- If a welding robot's elbow runs past its limit, this part stops it and is then replaced on site.
- It must absorb 270 J within 15 mm, and push on the lug behind it with about 20 kN at most.
- Datum: the lug's face. A blind 14 mm H7 socket, 4 mm deep, is square to it.
- A 20 mm steel pin, lying across the socket's axis, comes straight at it. In normal work the pin stays at least 26 mm from the lug's face.
- The slot it stands in is 20 mm wide. The socket's axis is 9.5 mm from one wall.
- Spatter, dust, 0 to 45 °C.
- 600 a year, two per robot.

A tube that folds gives a fairly even force, which a solid block or a spring would not. I turn a cup from S235 bar, because mild steel folds without cracking.

It is 28 mm long, so 24 mm stands out of the socket. An 11 mm hole would leave a wall of 1.485 mm. I estimate 18 kN to fold that; over 14 mm it is 250 J, slightly short of the 270 J asked. The hole is therefore 10.8 mm, and the wall 1.585 mm. The force grows with the wall to the power of 1.5, so it rises to about 19.8 kN, which takes 270 J in just under 14 mm. That is the mean, though, and the first fold peaks above it, so the lug could get more than its 20 kN. A shallow groove turned round the tube, just behind the closed end, starts that fold at a lower force. It is 1 mm wide and 0.3 mm deep, which leaves a fifth less steel to yield there, and costs about 4 J of the 277 J that 14 mm would take. Later folds may still pass 20 kN a little, as the mean lies so near it. The folding force must be proved in a press, both its peak and the 270 J.

The open end goes into the socket. The closed end, 4.5 mm thick at the wall, meets the pin and spreads its line contact round the tube. The outside is 13.97 mm, which leaves 0.03 mm for a retaining compound that a puller can break.

CAD program (CadQuery, mm):

```python
"""Crash cup. z = 0 is its open end, 4 mm inside the lug's face; z runs out of the socket, toward the pin."""

import cadquery as cq

LEAD = 0.5  # chamfer on the cup's two outer edges
BONDED = 0.03
POINT = 0.3  # length of a drill's point, in diameters


def drill(d, depth, above=0.01):
    return (
        cq.Workplane("XZ")
        .polyline([(0, -above), (d / 2, -above), (d / 2, depth), (0, depth + POINT * d)])
        .close()
        .revolve(360, (0, 0), (0, 1))
    )


CUP_D = 14
CUP_WALL = 1.6
CUP_L = 28
CUP_DEPTH = 23.5
CUP_GROOVE, CUP_GROOVE_DEPTH, CUP_GROOVE_R = 1, 0.3, 0.2  # width, depth and root corners of the groove that starts the first fold
CUP_R, CUP_BORE_R = (CUP_D - BONDED) / 2, CUP_D / 2 - CUP_WALL
CUP_ROOT_R, CUP_GROOVE_Z = CUP_R - CUP_GROOVE_DEPTH, CUP_DEPTH - CUP_GROOVE

groove = (
    cq.Workplane("XY", origin=(0, 0, CUP_GROOVE_Z))
    .circle(CUP_R + 1)
    .circle(CUP_ROOT_R)
    .extrude(CUP_GROOVE)
    .edges(cq.selectors.RadiusNthSelector(0))
    .fillet(CUP_GROOVE_R)
)

cup = (
    cq.Workplane("XY")
    .circle(CUP_R)
    .extrude(CUP_L)
    .edges("%CIRCLE")
    .chamfer(LEAD)
    .cut(groove)
    .cut(drill(2 * CUP_BORE_R, CUP_DEPTH))
)

result = cup
```
